This body carries an RJ45 plug's contacts, wires and screen, and latches it into the jack. Datum: x back from the nose, z up from the contact face, y from centre; mm.
- Jack: nose 11.68×6.60; stops at x 0.9 above z 4.7; key 6.1 wide to z 7.75. Latch shoulders 6.1 wide, 5.89±0.1 behind the stops, released below z 8.15. Tail 3.25 wide, ending under a hood at x 16, z 12.5.
- Eight contacts, pitch 1.02, 0.35 thick: legs 0.85 long centred at x 1.675 and 3.625; bridge seats at z 1.1.
- Wires to 1.0: 1, 3, 6, 8 at z 3.05, others 3.55.
- Wire guide: 9.0×3.2, stops at x 5.4; arms reach 1.2 ahead.
- Screen: 0.3 sheet, flush, from x 3.5 (below z 1.6, from x 7.8); fingers z 1.6–3.3 hook at x 1.9; floor tabs 2.6 wide at y ±2.4 end at x 12.4, z 0.85.
- 50 N cable pull; V-0; 2,000,000 yearly.

The latch must flex, while the nose must hold its size and insulate. One injection moulding in V-0 polycarbonate does all three.

The latch leaf is 1.0 thick and starts at x 0.8, so 4.1 mm of it bends before the shoulders begin to rise at x 4.9. A 50 N pull compresses it at 50 / (6.1 × 1.0) = 8 MPa; the added bending needs a test. The shoulders stand 5.8 behind the stops, near the short limit, because they swing back when pressed.

Wire bores are 1.1 across. At most 0.04 of wall would fit between neighbours, so all eight merge. A funnel 2.7 high leads the tips in, and the nose closes the bores at x 1.0.

Each contact has two leg slots, and the bar between them stops it at z 1.1. Ribs between the contacts guide the jack's wires.

The rear is a spigot, 11.04 wide at its front, 0.02 a side inside the screen. Shoulders and floor pockets hold the screen against the cable's pull. The rear cavity has 0.5° of draft for its slide.

The part in FreeCAD (millimetres):

```python
"""Housing."""

import math

import FreeCAD as App
import Part
from FreeCAD import Vector

PLUG_W, PLUG_H = 11.68, 6.6
PITCH, WAYS, COMB_W = 1.02, 8, 0.56
KEY_W, TAIL_W = 6.1, 3.25
STOP_X, STOP_Z = 0.9, 4.7
SHOULDER_X, SHOULDER_Z = STOP_X + 5.8, 9.0  # the short end of 5.89 +-0.1, since the shoulders swing back when pressed
WAYS_W = (WAYS - 1) * PITCH
WAY_Y = [n * PITCH - WAYS_W / 2 for n in range(WAYS)]
AXIS_Z, DRAFT = PLUG_H / 2, 0.5
BROW_L, BROW_Z, BROW_R, CHIN_L, CHIN_Z, NOSE_R = 3.5, 3.4, 0.6, 7.8, 1.5, 1.0
KEY_X, KEY_Z, KEY_R = -1.1, 7.75, 0.6
KEY_SLOT_X, KEY_SLOT_L, KEY_SLOT_W, KEY_SLOT_H = -0.1, 0.7, 4.4, 0.3
COMB_H, COMB_TIP_Z, FLARE, FLARE_H = 1.85, 0.15, 0.15, 0.55
COMB_L, SEAT_X, SEAT_Z, MOUTH_X, MOUTH_Z = 4.2, 1.1, 0.95, 0.3, 1.3  # the floor clears a jack wire that rises at 24 degrees
HOUSING_L, PLAY = 18.4, 0.02
CAVITY_X, CAVITY_W, CAVITY_H, CAVITY_FLOOR_W, CAVITY_ROOF_W, CAVITY_R = 5.4, 9.1, 3.3, 8.1, 7.0, 0.3
BORE_X, BORE_D, THROAT, GROOVE = 1.0, 1.1, 0.5, 0.45  # for wires of 0.9 to 1.0
NEAR_ROW = (1, 3, 6, 8)
STAGGER = 0.5
FUNNEL_L = 0.8
ENTRY_L, ENTRY_H, ENTRY_R = 1.2, 2.7, 1.0  # the housing's funnel, which the wire tips meet blind
NEAR_Z, FAR_Z = AXIS_Z - STAGGER / 2, AXIS_Z + STAGGER / 2
ROOT_X, ROOT_R, LEAF_T = 0.8, 0.23, 1.0
KNEE_X, KNEE_R, RAMP_X, RAMP_Z, CREST_L, CREST_FALL, CREST_R = 2.8, 3, 4.9, 8.25, 0.8, 0.15, 0.25
HEEL_Z, TAIL_T, TAIL_BLEND, TAIL_OVER_R, TAIL_UNDER_R = 7.7, 1.1, 0.35, 80, 60
TIP_X, TIP_Z = 15.9, 12.55  # under the hood
BLADE_T = 0.35
BLADE_X = 2.65
BLADE_L = 2.8
LEG_W, BRIDGE_Z = 0.85, 1.1
PRONG_X = (BLADE_L - LEG_W) / 2
GUIDE_PLAY = 0.05
ARM_L = 1.2
ARM_H = 1.3
SHEET, SLEEVE_R = 0.3, 1.2
HOOK_X, HOOK_Y, HOOK_R = 1.6, 4.9, 0.4
LANCE_X = 8.8
LANCE_Y = 2.4
LANCE_L = 3.6
LANCE_W = 2.6
LANCE_RISE = 0.55
TRENCH_Z = PLUG_H - SHEET - PLAY
SIDES = (1, -1)


def across(x, z=AXIS_Z):
    """The plane square to the cable at x, with its origin at height z."""
    return App.Placement(Vector(x, 0, z), App.Rotation(Vector(1, 1, 1), 120))


def along(y):
    """The upright plane along the cable at y, facing -y."""
    return App.Placement(Vector(0, y, 0), App.Rotation(Vector(1, 0, 0), 90))


def level(z):
    """The horizontal plane at height z."""
    return App.Placement(Vector(0, 0, z), App.Rotation())


def prism(outline, plane, length):
    """An outline set on a plane and extruded along its normal."""
    solid = Part.Face(outline).extrude(Vector(0, 0, length))
    solid.Placement = plane
    return solid


def tapered(start, end, plane, length):
    """A loft from one outline on a plane to another further along its normal."""
    solid = Part.makeLoft([start, end.translated(Vector(0, 0, length))], True)
    solid.Placement = plane
    return solid


def block(length, width, height, x=0, y=0, z=0):
    """A box that starts at x and z and is centred on y."""
    return Part.makeBox(length, width, height, Vector(x, y - width / 2, z))


def rounded(corners):
    """An outline from corners (u, v) or (u, v, radius)."""
    points = [Vector(c[0], c[1], 0) for c in corners]
    bends = []
    for n, corner in enumerate(points):
        if len(corners[n]) == 2:
            bends.append([corner])
            continue
        r = corners[n][2]
        before = (points[n - 1] - corner).normalize()
        after = (points[(n + 1) % len(points)] - corner).normalize()
        half = before.getAngle(after) / 2
        reach = r / math.tan(half)
        middle = corner + (before + after).normalize() * (r / math.sin(half) - r)
        bends.append([corner + before * reach, middle, corner + after * reach])
    edges = []
    for n, bend in enumerate(bends):
        edges.append(Part.LineSegment(bends[n - 1][-1], bend[0]).toShape())
        if len(bend) == 3:
            edges.append(Part.Arc(*bend).toShape())
    return Part.Wire(edges)


def both_sides(half):
    """Corners of a symmetric outline from those of its right half."""
    return half + [(-u, *rest) for u, *rest in reversed(half)]


def rounded_rect(width, height, radius):
    """A centred rectangle with rounded corners."""
    return rounded(both_sides([(width / 2, -height / 2, radius), (width / 2, height / 2, radius)]))


def rect(width, height):
    """A centred rectangle."""
    return rounded(both_sides([(width / 2, -height / 2), (width / 2, height / 2)]))


def sagging_arc(left, right, radius):
    """An arc between two points that hangs below its chord."""
    chord = right - left
    sag = radius - math.sqrt(radius ** 2 - (chord.Length / 2) ** 2)
    down = Vector(chord.y, -chord.x, 0).normalize()
    return Part.Arc(left, (left + right) * 0.5 + down * sag, right).toShape()


def wire_holes():
    """Eight merged holes in two rows"""
    length = CAVITY_X - BORE_X
    holes = [
        Part.makeCylinder(BORE_D / 2, length, Vector(BORE_X, y, NEAR_Z if n in NEAR_ROW else FAR_Z), Vector(1, 0, 0))
        for n, y in enumerate(WAY_Y, 1)
    ]
    return block(length, WAYS_W, THROAT, x=BORE_X, z=AXIS_Z - THROAT / 2).multiFuse(holes)


def funnel(x, length, height, radius):
    """The lead-in, with its mouth at x. It closes to less than the holes' throat, so it leaves no ledge"""
    throat = rounded_rect(WAYS_W + THROAT, THROAT - 0.1, 0.1)
    mouth = rounded_rect(WAYS_W + BORE_D + 0.1, height, radius)
    return tapered(throat, mouth, across(x - length), length)


def cavity():
    """The section of cavity and guide: widest at the outer wires, and narrower above than below, so that the guide enters one way up only"""
    y, z, band = CAVITY_W / 2, CAVITY_H / 2, ARM_H / 2 + GUIDE_PLAY
    return rounded(both_sides([(CAVITY_FLOOR_W / 2, -z, CAVITY_R), (y, -STAGGER / 2 - band),
                               (y, band - STAGGER / 2), (CAVITY_ROOF_W / 2, z, CAVITY_R)]))


def housing_room():
    """Cavity, wire bores with a groove for the blades' points over the near row, and pockets for the guide's arms"""
    length = HOUSING_L - CAVITY_X
    spread = length * math.tan(math.radians(DRAFT))
    front = cavity()
    rear = front.makeOffset2D(spread, 2).Wires[0]
    room = tapered(front, rear, across(CAVITY_X), length)

    groove_h = STAGGER + BORE_D / 2
    grooves = [block(CAVITY_X - BORE_X, GROOVE, groove_h, x=BORE_X, y=WAY_Y[n - 1], z=NEAR_Z) for n in NEAR_ROW]
    bores = wire_holes().multiFuse(grooves).removeSplitter()
    room = room.fuse(bores)
    room = room.fuse(funnel(CAVITY_X, ENTRY_L, ENTRY_H, ENTRY_R))

    # Each pocket ends in a taper that leads the outer wire into its bore
    end = CAVITY_X - ARM_L - GUIDE_PLAY
    pocket_h = ARM_H + 2 * GUIDE_PLAY
    pockets = (
        tapered(rect(WAYS_W + THROAT, THROAT), rect(CAVITY_W, pocket_h), across(end - FUNNEL_L, NEAR_Z), FUNNEL_L)
        .fuse(block(CAVITY_X - end, CAVITY_W, pocket_h, x=end, z=NEAR_Z - pocket_h / 2))
        .cut(block(HOUSING_L, WAYS_W, PLUG_H))
    )
    return room.fuse(pockets)


waist_w = PLUG_W - 2 * (SHEET + PLAY)
ramp, heel, crest = (RAMP_X, RAMP_Z), (SHOULDER_X, HEEL_Z), (SHOULDER_X, SHOULDER_Z)

# Nose, stepped for the shield and for the jack's stop
housing = prism(rounded(both_sides([(PLUG_W / 2, 0, 0.3), (PLUG_W / 2, PLUG_H, NOSE_R)])), across(0, 0), CHIN_L)
housing = housing.makeFillet(0.2, [e for e in housing.Edges if e.CenterOfMass.x < 1e-6])
step = rounded([(0, CHIN_Z), (CHIN_L, CHIN_Z), (CHIN_L, PLUG_H), (BROW_L, PLUG_H), (BROW_L, BROW_Z, BROW_R), (0, BROW_Z)])
housing = housing.cut(prism(step, along(PLUG_W), 2 * PLUG_W))
housing = housing.cut(block(STOP_X, 2 * PLUG_W, PLUG_H, z=STOP_Z))

# Waist between the finger grooves, with a shoulder for each hook
waist = rounded([(BROW_L, -waist_w / 2), (BROW_L, waist_w / 2), (HOOK_X + SHEET, waist_w / 2, HOOK_R), (HOOK_X + SHEET, -waist_w / 2, HOOK_R)])
housing = housing.fuse(
    prism(waist, level(CHIN_Z), STOP_Z - CHIN_Z)
    .fuse(block(BROW_L, 2 * HOOK_Y - 0.1, STOP_Z - CHIN_Z, z=CHIN_Z))
)

# Spigot inside the shield
spigot_l, spigot_h, spigot_r = HOUSING_L - BROW_L, PLUG_H - 2 * (SHEET + PLAY), SLEEVE_R - SHEET
inset = spigot_l * math.tan(math.radians(DRAFT))
housing = housing.fuse(
    tapered(
        rounded_rect(waist_w, spigot_h, spigot_r),
        rounded_rect(waist_w - 2 * inset, spigot_h - 2 * inset, spigot_r - inset),
        across(BROW_L),
        spigot_l,
    )
)

# A pocket for each of the shield's lances; its rear wall takes the cable's pull
lance_end = LANCE_X + LANCE_L + 0.1
lance = rounded([(LANCE_X, 0), (lance_end, 0), (lance_end, SHEET + LANCE_RISE + 0.05), (LANCE_X, SHEET + 0.05)])
for s in SIDES:
    housing = housing.cut(prism(lance, along(s * LANCE_Y + LANCE_W / 2 + 0.2), LANCE_W + 0.4))

# Key block with its pocket, and behind that the latch's spring leaf over a trench
housing = housing.cut(block(BROW_L, KEY_W, PLUG_H, x=ROOT_X, z=TRENCH_Z))
key = rounded([(KEY_X, STOP_Z), (BROW_L, STOP_Z), (BROW_L, TRENCH_Z), (ROOT_X, TRENCH_Z, ROOT_R), (ROOT_X, KEY_Z - LEAF_T, ROOT_R),
               (KNEE_X, KEY_Z - LEAF_T, KNEE_R), (RAMP_X, RAMP_Z - LEAF_T, KNEE_R), heel, ramp, (KNEE_X, KEY_Z, KNEE_R), (KEY_X, KEY_Z, KEY_R)])
housing = housing.fuse(prism(key, along(KEY_W / 2), KEY_W))
slot_r = KEY_SLOT_L / 2
slot_y = KEY_SLOT_W / 2 - slot_r
left, right = KEY_SLOT_X - slot_r, KEY_SLOT_X + slot_r
key_slot = Part.Wire([
    Part.LineSegment(Vector(right, -slot_y, 0), Vector(right, slot_y, 0)).toShape(),
    Part.Arc(Vector(right, slot_y, 0), Vector(KEY_SLOT_X, slot_y + slot_r, 0), Vector(left, slot_y, 0)).toShape(),
    Part.LineSegment(Vector(left, slot_y, 0), Vector(left, -slot_y, 0)).toShape(),
    Part.Arc(Vector(left, -slot_y, 0), Vector(KEY_SLOT_X, -slot_y - slot_r, 0), Vector(right, -slot_y, 0)).toShape(),
])
key_pocket = prism(key_slot, level(KEY_Z - KEY_SLOT_H), KEY_SLOT_H)
floor_edges = [e for e in key_pocket.Edges if e.CenterOfMass.z < KEY_Z - KEY_SLOT_H + 1e-6]
housing = housing.cut(key_pocket.makeFillet(ROOT_R, floor_edges))

# Locking shoulders, their crests rounded to click past the jack's lip
shoulder = rounded([ramp, heel, (*crest, CREST_R), (SHOULDER_X - CREST_L, SHOULDER_Z - CREST_FALL)])
for y in (-TAIL_W / 2, KEY_W / 2):
    housing = housing.fuse(prism(shoulder, along(y), (KEY_W - TAIL_W) / 2))

# Tail, blended into the shoulders
beside_tail = []
for s in SIDES:
    side = block(TIP_X, KEY_W, TIP_Z, x=SHOULDER_X, y=s * (TAIL_W + KEY_W) / 2)
    beside_tail.append(side.makeFillet(TAIL_BLEND, [e for e in side.Edges if e.BoundBox.ZLength > KEY_W]))
tip_under, tip_over = Vector(TIP_X + TAIL_T / 2, TIP_Z - TAIL_T, 0), Vector(TIP_X, TIP_Z, 0)
tail_outline = Part.Wire([
    sagging_arc(Vector(*heel, 0), tip_under, TAIL_UNDER_R),
    Part.LineSegment(tip_under, tip_over).toShape(),
    sagging_arc(Vector(*crest, 0), tip_over, TAIL_OVER_R),
    Part.LineSegment(Vector(*crest, 0), Vector(*ramp, 0)).toShape(),
    Part.LineSegment(Vector(*ramp, 0), Vector(*heel, 0)).toShape(),
])
tail = prism(tail_outline, along(TAIL_W / 2 + TAIL_BLEND), TAIL_W + 2 * TAIL_BLEND)
tip_edges = [e for e in tail.Edges if e.BoundBox.YLength > TAIL_W and e.CenterOfMass.x > TIP_X - 0.1]
tail = tail.makeFillet(0.4, tip_edges).cut(beside_tail)
tail = tail.makeChamfer(0.15, [e for e in tail.Edges if e.Length > KEY_W])
housing = housing.fuse(tail).cut(housing_room())

# Comb, flared to lead the jack's contact wires in
slot = prism(
    rounded([(0, 0), (COMB_L, 0), (COMB_L, SEAT_Z), (SEAT_X, SEAT_Z), (MOUTH_X, MOUTH_Z), (0, COMB_H)]),
    along(COMB_W / 2),
    COMB_W,
)
flare = prism(rounded(both_sides([(COMB_W / 2 + FLARE, 0), (COMB_W / 2, FLARE_H)])), across(0, 0), COMB_L)
comb = slot.fuse(flare)
for y in WAY_Y:
    housing = housing.cut(comb.translated(Vector(0, y, 0)))
housing = housing.cut(block(COMB_L, WAYS_W, COMB_TIP_Z))

# A slot for each leg of each blade; the bar between them feeds the ribs and stops the blade
housing = housing.cut([
    block(LEG_W, BLADE_T, AXIS_Z, x=BLADE_X + s * PRONG_X - LEG_W / 2, y=y) for s in SIDES for y in WAY_Y
])
housing = housing.cut([block(BLADE_L, BLADE_T, BRIDGE_Z, x=BLADE_X - BLADE_L / 2, y=y) for y in WAY_Y])

result = housing.removeSplitter()
Part.show(result)
```
